- Turns on a paint robot's column, carries its arm and houses two motors in air at up to 8 kPa.
- Datum: column axis, reducer face below; x forward, y left.
- Column reducer: 189.95 pilot, 26 high; fourteen M10 on a 224 circle.
- Column motor, 130 square, 230 long: upright at y −100, face 95 up, 110 pilot, M8 on 145. Its gears run 32 to 54 up, within 126 of the axis.
- Shoulder axis: x 200, 302 up. Reducer face at y −250, body 215.95 across and 50 deep, sixteen M10 on 242. Motor, 180 square, 260 long: face at y −172, 114.3 pilot, M12 on 200.
- Shoulder torque 1.6 kN m steady, 4.8 peak. Arm stops: 26 mm square buffers at radius 151, at −61° and 148° from forward, 42 kN.
- Cable sleeve 60 across up the axis, with a 75 × 8 seal; M36 conduit gland at x 88, 149 up.
- Column stop: a striker under the reducer face, on two M8 and two 12 mm dowels at radius 139.5, takes up to 75 kN at radius 174.
- Relief valve, G3/8, 8 kPa: from below at x 124, y 136, 81 up.
- 300 a year.

The turret ties two reducers at right angles and has to let two large motors in. I cast it in ductile iron on one core, with walls of 10 mm, and mill it from five sides.

The room opens along one joint face at 45 degrees. Through it the core comes out, the upright motor goes in from the side and the level one slides in along the shoulder's axis. A thin cover closes it.

The reducer's bore and the motor's bore share the shoulder axis and are cut from opposite sides. Sixteen M10 at about 45 kN each hold 16 × 45 × 0.15 × 0.121 = 13 kN m by friction, against 4.8 at peak.

The column's gears run in a closed chamber 264 mm across under a floor at least 21 mm thick. The motor's pilot bore is only 5 mm deep and stays within that floor, which keeps the grease in. The motor's four M8 holes do go right through, two into the chamber and two into the open air, so their screws are set with thread locker to seal them. The arm's stops are short horns on wide buttresses, cast on beside the shoulder.

The model, in build123d:

```python
"""Turret. The origin lies on the floor, 283 below the column reducer's face; J1 is the column's axis and J2 the shoulder's."""

import math
from collections import namedtuple
from functools import cache
from build123d import *

J2_X, J2_Z = 200, 585                      # shoulder, from J1 and from the floor
STOCK = 3                                  # machining stock on castings
DRAFT = math.tan(math.radians(1))          # on cast walls
LEAD = 0.5                                 # lead-in chamfer
PITCH = {3: 0.5, 4: 0.7, 5: 0.8, 6: 1, 8: 1.25, 10: 1.5, 12: 1.75, 9.7: 0.907, 16: 1.5, 16.7: 1.337, 36: 1.5}
CORE = {3: 2.5, 4: 3.3, 5: 4.2, 6: 5, 8: 6.8, 10: 8.5, 12: 10.2, 9.7: 8.8, 16: 14.5, 16.7: 15.25, 36: 34.5}
G1_8, G3_8 = 9.7, 16.7                     # pipe threads
GREASE_WAY, PORT_DEPTH = 7, 10             # the drilled way behind a grease port, and the port's thread
DOWEL = (6, 20)
SHEAR_DOWEL = (12, 40)
X, Y, Z = Vector(1, 0, 0), Vector(0, 1, 0), Vector(0, 0, 1)
CENTRE = ((0, 0),)
Holes = namedtuple("Holes", "face at d depth kind head sunk", defaults=("through", 0, 0))
Seat = namedtuple("Seat", "face d depth cored fit at", defaults=(0, False, CENTRE))
Flat = namedtuple("Flat", "face x0 x1 y0 y1 stock", defaults=(STOCK + 1,))
Spigot = namedtuple("Spigot", "face d depth outer")
Pocket = namedtuple("Pocket", "face long wide depth corner")
Groove = namedtuple("Groove", "face d wide outer")


def sin(a):
    return math.sin(math.radians(a))


def cos(a):
    return math.cos(math.radians(a))


def face(normal, x=0, y=0, z=0):
    return Plane((x, y, z), Y if abs(normal.X) > 0.99 else X, normal)


def polar(r, *angles):
    return tuple((r * cos(a), r * sin(a)) for a in angles)


def ring(d, count, first=0):
    return polar(d / 2, *(first + 360 * k / count for k in range(count)))


def grid(xs, ys):
    return tuple((x, y) for x in xs for y in ys)


def tapped(on, at, size, depth, through=False):
    return Holes(on, at, size, depth, "tapped through" if through else "tapped")


def facing(on, d, cored=0, at=CENTRE, stock=STOCK + 1):
    return Seat(on.offset(stock), d, stock, cored, False, at)


def dowel_hole(on, at, dowel=DOWEL):
    """The hole that a dowel is pressed into."""
    return Holes(on, at, dowel[0], dowel[1] / 2, "reamed")


def between(screws, count=1):
    """Where a reducer's dowel lies on its ring of screws; the reducer has a second hole opposite."""
    return ring(2 * math.hypot(*screws[0]), count, 270)


def grease_port(on, depth, at=CENTRE, kind="through"):
    return [Holes(on, at, GREASE_WAY, depth, kind), tapped(on, at, G1_8, PORT_DEPTH)]


def radial(on, r, angle, z=0):
    """The face that looks outward from the axis of another."""
    out = on.x_dir * cos(angle) + on.y_dir * sin(angle)
    return Plane(on.offset(z).origin + out * r, on.z_dir, out)


def revolved(points):
    """A solid of revolution about Z from (radius, z) corners."""
    return Solid.revolve(Face(Wire.make_polygon([(r, 0, z) for r, z in points])), 360, Axis.Z)


def rod(on, d, z0, z1, d1=None):
    """A cylinder or cone along the normal of a face."""
    return on.location * revolved([(0, z0), (d / 2, z0), ((d1 or d) / 2, z1), (0, z1)])


def slab(on, z0, z1, size=3000):
    return Solid.make_box(size, size, z1 - z0, Plane(on.from_local_coords((-size / 2, -size / 2, z0)), on.x_dir, on.z_dir))


def block(on, x, y, z0, z1, r=4, draft=2):
    """A drafted pad with round corners; x and y are (from, to) at its root."""
    def section(z):
        t = abs(z - z0) * draft * DRAFT
        rim = Wire.make_polygon([(x[0] + t, y[0] + t, z), (x[1] - t, y[0] + t, z), (x[1] - t, y[1] - t, z), (x[0] + t, y[1] - t, z)])
        return on.location * Face(rim).fillet_2d(r, rim.vertices()).outer_wire()
    return Solid.make_loft([section(z0), section(z1)], True)


def belt(on, circles):
    """The outline that a taut band takes round circles (x, y, r), listed anticlockwise."""
    ways = [math.degrees(math.atan2(b[1] - a[1], b[0] - a[0]) - math.acos((a[2] - b[2]) / math.dist(a[:2], b[:2])))
            for a, b in zip(circles, circles[1:] + circles[:1])]
    spot = lambda c, a: on.from_local_coords((c[0] + c[2] * cos(a), c[1] + c[2] * sin(a)))
    edges = []
    for k, c in enumerate(circles):
        a, b = ways[k - 1], ways[k]
        edges += [Edge.make_three_point_arc(spot(c, a), spot(c, a + (b - a) % 360 / 2), spot(c, b)),
                  Edge.make_line(spot(c, b), spot(circles[(k + 1) % len(circles)], b))]
    return Wire(edges)


def pocket_room(f):
    with BuildPart(mode=Mode.PRIVATE) as room:
        with BuildSketch(Plane.XY.offset(-f.depth)):
            if f.wide > 2 * f.corner:
                RectangleRounded(f.long, f.wide, f.corner)
            else:
                SlotOverall(f.long, f.wide)
        extrude(amount=f.depth + 1)
    return room.part.solid()


def cutter(f):
    """The room that one feature takes out, about its own origin."""
    if isinstance(f, Flat):
        return Solid.make_box(f.x1 - f.x0, f.y1 - f.y0, f.stock, Plane((f.x0, f.y0, 0)))
    if isinstance(f, Pocket):
        return pocket_room(f)
    r = f.d / 2
    if isinstance(f, Groove):
        return revolved([(r, 0), (f.outer / 2, 0), (f.outer / 2, f.wide), (r, f.wide)])
    if isinstance(f, Spigot):
        return revolved([(r - LEAD, 0), (f.outer / 2, 0), (f.outer / 2, -f.depth), (r, -f.depth), (r, -LEAD)])
    if isinstance(f, Seat):
        mouth = [(r + LEAD, 0), (r, -LEAD)] if f.fit else [(r, 0)]
        return revolved([(0, 0), *mouth, (r, -f.depth), (0, -f.depth)])
    if f.kind == "tapped":
        core, end = CORE[f.d] / 2, f.depth + 2 * PITCH[f.d]
        return revolved([(0, 1), (r, 1), (r, -f.depth), (core, -f.depth), (core, -end), (0, -end)])
    mouth = [(0, 0), (f.head / 2, 0), (f.head / 2, -f.sunk), (r, -f.sunk)] if f.head else [(0, 1), (r, 1)]
    return revolved([*mouth, (r, -f.depth), (0, -f.depth - 0.3 * f.d * (f.kind == "blind"))])


def machine(*features):
    """Cuts the features from the part that is being built."""
    for f in features:
        with Locations(f.face), Locations(*getattr(f, "at", CENTRE)):
            add(cutter(f), mode=Mode.SUBTRACT)


J1_OUT_D = 190
TURRET_R, TURRET_BACK, TURRET_UNDER, TURRET_NEAR, TURRET_FAR, TURRET_WALL = 144, -103, 360, -208, 186, 10
COLLAR_D, COLLAR_Z, NECK_D = 312, (283, 297), 300
Facet = namedtuple("Facet", "angle reach sweep")                                    # which way it looks from J2, how far from it at y = 0, and how it rises toward the arm
CHIN, CHIN_CORNER = (Facet(-42, 143, 0), Facet(-64, 173, 0), Facet(-53, 259, 38)), (190, 44)
J2_BOSS_D, J2_SEAT, J2_MOTOR_Y = 278, -250, -172
COVER_INSET = 17
COVER_WALL = 5
COVER_FAR = 148
RIM = 16
COVER_TAPER = 0.11
SPLIT_Y = -36                                                                       # where the 45 degree joint face crosses J2
TURRET_SPLIT = Plane((J2_X, SPLIT_Y, J2_Z), X, (0, 1, 1))
TURRET_RIM_RING = [(x, -z / cos(45)) for x, z in
                   (*grid((-260, -140, -20), (132,)), *polar(133, 40, -5), *grid((-293,), (50, -50, -150)), *grid((-230, -90), (-200,)))]
J1_CASE_RING = ring(224, 14)
J1_MOTOR_AT, J1_MOTOR_Z, CHAMBER_D, CHAMBER_Z = (0, -100), 378, 264, (310, 349)
J2_CASE_D, J2_CASE_DEPTH, J2_CASE_RING = 216, 50, ring(242, 16, 11.25)              # the reducer's seat
Horn = namedtuple("Horn", "angle side tail")                                        # side: the flank that wears the buffer; tail: the radius at which it runs into the turret
HORNS = Horn(-61, 1, 143), Horn(148, -1, 168)
HORN_R, HORN_THICK, HORN_HEEL, HORN_Z = (137, 165), 22, 34, (-62, 32, 62)           # z: its tail, neck and tip, from the J2 boss
PORT_AT, PORT_D, PORT_THREAD = (88, 432), 62, 36                                    # conduit port
VALVE_AT = (124, 136)
VALVE_Z = 364
STRIKER_FOOT = (129, 150)
STRIKER_SCREWS = polar(sum(STRIKER_FOOT) / 2, 10, -10)                              # two hardened dowels take the striker's blow; their holes are reamed with it in place, 20 deep in the turret
STRIKER_DOWELS = polar(sum(STRIKER_FOOT) / 2, 18, -18)
STRIKER_REAM = SHEAR_DOWEL[0] - 0.02, SHEAR_DOWEL[1]                                # P7, so that they can't drop out
ZERO_BLOCK_R = 135.5
ZERO_BLOCK_SCREWS = grid((-10, 10), (0,))
POINTER_SCREWS = grid((-11, 11), (0,))
TURRET_CLAMP_AT, TURRET_CLAMP_PITCH = (2, 88), 86                                   # holds the harness on the floor
TURRET_CLAMP_SCREWS = [(TURRET_CLAMP_AT[0], TURRET_CLAMP_AT[1] + side * TURRET_CLAMP_PITCH / 2) for side in (-1, 1)]
COLLAR, J2_FACE = face(-Z, z=COLLAR_Z[0]), face(-Y, J2_X, J2_SEAT, J2_Z)
J1_PAD, J2_PAD = face(Z, *J1_MOTOR_AT, J1_MOTOR_Z), face(Y, J2_X, J2_MOTOR_Y, J2_Z)
PORT = face(-Y, PORT_AT[0], -232, PORT_AT[1])
TURRET_FLOOR = face(Z, z=J1_MOTOR_Z)
J2_MARK, VALVE_PORT = face(Z, J2_X, -232, J2_Z + 146), face(-Z, *VALVE_AT, VALVE_Z)
ZERO_BLOCK_SEAT, HORNS_ON = face(-Z, 0, -ZERO_BLOCK_R, COLLAR_Z[0]), [J2_FACE.rotated((0, -h.angle, 0)) for h in HORNS]
BUFFER_SEATS = [Plane(on.from_local_coords((sum(HORN_R) / 2, h.side * HORN_THICK / 2, sum(HORN_Z[1:]) / 2)), on.x_dir, on.y_dir * h.side + on.z_dir * DRAFT) for h, on in zip(HORNS, HORNS_ON)]
J2_PLUG_ANGLE, J2_PLUG_Y = 35, -191
J2_PLUG = radial(J2_FACE, 140.6, J2_PLUG_ANGLE, J2_SEAT - J2_PLUG_Y)                # greases the J2 reducer from the motor's side
J1_PLUG = face(-X, -NECK_D / 2, 0, 325)                                             # greases the J1 gears
TURRET_CUTS = dict(
    under=[facing(COLLAR, COLLAR_D + 6, J1_OUT_D - 2 * STOCK, stock=STOCK + 4), Seat(COLLAR, J1_OUT_D, 28, J1_OUT_D - 2 * STOCK, True),
           tapped(COLLAR, J1_CASE_RING, 10, 19.5), dowel_hole(COLLAR, between(J1_CASE_RING)), tapped(ZERO_BLOCK_SEAT, ZERO_BLOCK_SCREWS, 4, 11),
           tapped(COLLAR, STRIKER_SCREWS, 8, 18), dowel_hole(COLLAR, STRIKER_DOWELS, STRIKER_REAM),
           facing(VALVE_PORT, 26, stock=STOCK), tapped(VALVE_PORT, CENTRE, G3_8, 15, True)],
    shoulder=[facing(J2_FACE, J2_BOSS_D - 6, J2_CASE_D - 2 * STOCK), Seat(J2_FACE, J2_CASE_D, J2_CASE_DEPTH + 1, J2_CASE_D - 2 * STOCK, True),
              tapped(J2_FACE, J2_CASE_RING, 10, 22), dowel_hole(J2_FACE, between(J2_CASE_RING)),
              facing(PORT, PORT_D + 4), tapped(PORT, CENTRE, PORT_THREAD, 35, True)],
    j2_motor=[facing(J2_PAD, 232, 108), Seat(J2_PAD, 114.3, 30, 108, True)],
    floor=[Seat(TURRET_FLOOR, 75, 16, 66, True), facing(TURRET_FLOOR, 24, at=TURRET_CLAMP_SCREWS), tapped(TURRET_FLOOR, TURRET_CLAMP_SCREWS, 5, 10),
           Flat(J2_MARK, -28, 28, -20, 36, 2), tapped(J2_MARK, POINTER_SCREWS, 4, 8.5)],
    rim=[Flat(TURRET_SPLIT, -310, 150, -215, 320), tapped(TURRET_SPLIT, TURRET_RIM_RING, 5, 10.5)])
J1_MOTOR_CUTS = Flat(J1_PAD, -68, 68, -68, 68), Seat(J1_PAD, 110, 5)                # the pilot's bore stays within the floor
TURRET_HOLES = (tapped(J1_PAD, ring(145, 4, 45), 8, 30, True), tapped(J2_PAD, ring(200, 4, 45), 12, 15),
                tapped(J1_PLUG, CENTRE, G1_8, 20, True), *grease_port(J2_PLUG, 85), *(tapped(on, CENTRE, 5, 10) for on in BUFFER_SEATS))


def turret_body(inset, levels, taper=0):
    """The turret's drum and faceted chin, drafted both ways from y = 0. levels: (y, further inset). taper draws its nose back toward +y."""
    def section(y, more):
        t, top, back, (chin, round_it) = inset + more + abs(y) * DRAFT, J2_Z + TURRET_R, taper * max(y, 0), CHIN_CORNER
        corners = [(J2_X - back, J2_Z, TURRET_R), (TURRET_BACK + 36, top - 36, 36), (TURRET_BACK + 36, TURRET_UNDER + 36, 36), (chin - back, TURRET_UNDER + round_it, round_it)]
        return belt(face(-Y, y=y), [(x, z, r - t) for x, z, r in corners])
    with BuildPart(mode=Mode.PRIVATE) as body:
        add(Solid.make_loft([section(*level) for level in levels], True))
        for f in CHIN:
            out = Vector(cos(f.angle), 0, sin(f.angle))
            for lean in [-sin(f.sweep)] if f.sweep else [-DRAFT, DRAFT + taper * out.X]:
                add(slab(Plane(Vector(J2_X, 0, J2_Z) + out * (f.reach - inset), out.cross(Y), out + Y * lean), 0, 200), mode=Mode.SUBTRACT)
    return body.part.solid()


def horn(h, on):
    """A square head on a buttress, with a tail that runs back into the turret."""
    def section(z, r0, r1, back):
        flank = HORN_THICK / 2 + (sum(HORN_Z[1:]) / 2 - z) * DRAFT
        rim = Wire.make_polygon([on.from_local_coords((r, h.side * y, z)) for r, y in ((r0, flank), (r1, flank), (r1, -back), (r0, -back))])
        return Face(rim).fillet_2d(2, rim.vertices()).outer_wire()
    (tail, neck, tip), (inner, outer), half = HORN_Z, HORN_R, HORN_THICK / 2
    return [Solid.make_loft([section(tip, inner + 0.5, outer - 0.5, half), section(neck, inner, outer, half + 1), section(-6, inner - 0.6, outer + 1, HORN_HEEL)], True),
            Solid.make_loft([section(-6, inner - 14, outer + 1, HORN_HEEL), section(tail, inner - 15, h.tail, HORN_HEEL + 1)], True)]


@cache
def turret_drum():
    return turret_body(0, [(TURRET_NEAR, 4), (TURRET_NEAR + 4, 0), (0, 0), (TURRET_FAR, 0)])


@cache
def turret_shell():
    with BuildPart() as shell:
        add(turret_drum())
        low, (r, collar) = COLLAR_Z[0] - STOCK, (NECK_D / 2, COLLAR_D / 2)
        with BuildPart(mode=Mode.PRIVATE) as neck:
            add(revolved([(0, low - 4), (collar, low - 4), (collar, COLLAR_Z[1] - 4), (r, COLLAR_Z[1]), (r, J1_MOTOR_Z), (0, J1_MOTOR_Z)]))
            with BuildSketch(Plane.YZ):
                Polygon((-170, low), (0, low - 170 * DRAFT), (170, low), (170, low - 9), (-170, low - 9), align=None)
            extrude(amount=170, both=True, mode=Mode.SUBTRACT)
        add(neck.part)
        add(J2_FACE.location * revolved([(0, -60), (J2_BOSS_D / 2, -60), (J2_BOSS_D / 2 - 1, -5), (J2_BOSS_D / 2 - 6, STOCK), (0, STOCK)]))
        for h, on in zip(HORNS, HORNS_ON):
            add(horn(h, on))
        add(rod(PORT, PORT_D + 2, -28, STOCK, PORT_D))
        add(block(J2_FACE, (-20, 20), (125, 147.5), -46, -2, 3, 1))
    return shell.part


@cache
def turret_room():
    """The purged room, open through the joint face, with the J1 gear chamber and the reducer's bore."""
    with BuildPart() as room:
        add(turret_body(TURRET_WALL, [(TURRET_NEAR + TURRET_WALL, 4), (TURRET_NEAR + TURRET_WALL + 4, 0), (0, 0), (TURRET_FAR - 12, 0)]))
        add(slab(TURRET_SPLIT, -RIM, 500), mode=Mode.SUBTRACT)
        add(turret_body(COVER_INSET + COVER_WALL, [(TURRET_NEAR + 16, 0), (0, 0), (COVER_FAR - COVER_WALL, 0)], COVER_TAPER))
        add([rod(J2_PAD, 250, -40, -12), rod(J2_PAD, 226, -14, STOCK), block(J1_PAD, (-66, 66), (-66, 66), -20, STOCK, 14, 0),
             rod(TURRET_FLOOR, 96, -20, 0), rod(VALVE_PORT, 30, -15, 0), *(rod(face(Z, x, y, J1_MOTOR_Z), 22, -20, STOCK) for x, y in TURRET_CLAMP_SCREWS)], mode=Mode.SUBTRACT)
        add(block(J2_PAD.rotated((0, -J2_PLUG_ANGLE, 0)), (100, 140), (-11, 11), -40, -7), mode=Mode.SUBTRACT)
        add([rod(J2_FACE, J2_CASE_D - 2 * STOCK, -J2_CASE_DEPTH - 2, STOCK + 1), rod(J2_PAD, 108, -36, 10),
             rod(J1_PAD, 104, -7, 10), rod(J1_PAD, 60, -35, 0), rod(TURRET_FLOOR, 66, -35, 10),
             rod(Plane.XY, J1_OUT_D - 2 * STOCK, COLLAR_Z[0] - 10, CHAMBER_Z[0] + 1), rod(Plane.XY, CHAMBER_D, *CHAMBER_Z)])
    return room.part


with BuildPart() as turret:
    add(turret_shell())
    add(slab(TURRET_SPLIT, STOCK, 600), mode=Mode.SUBTRACT)
    add(turret_room(), mode=Mode.SUBTRACT)
    machine(*sum(TURRET_CUTS.values(), []), *J1_MOTOR_CUTS, *TURRET_HOLES)

result = turret.part
```
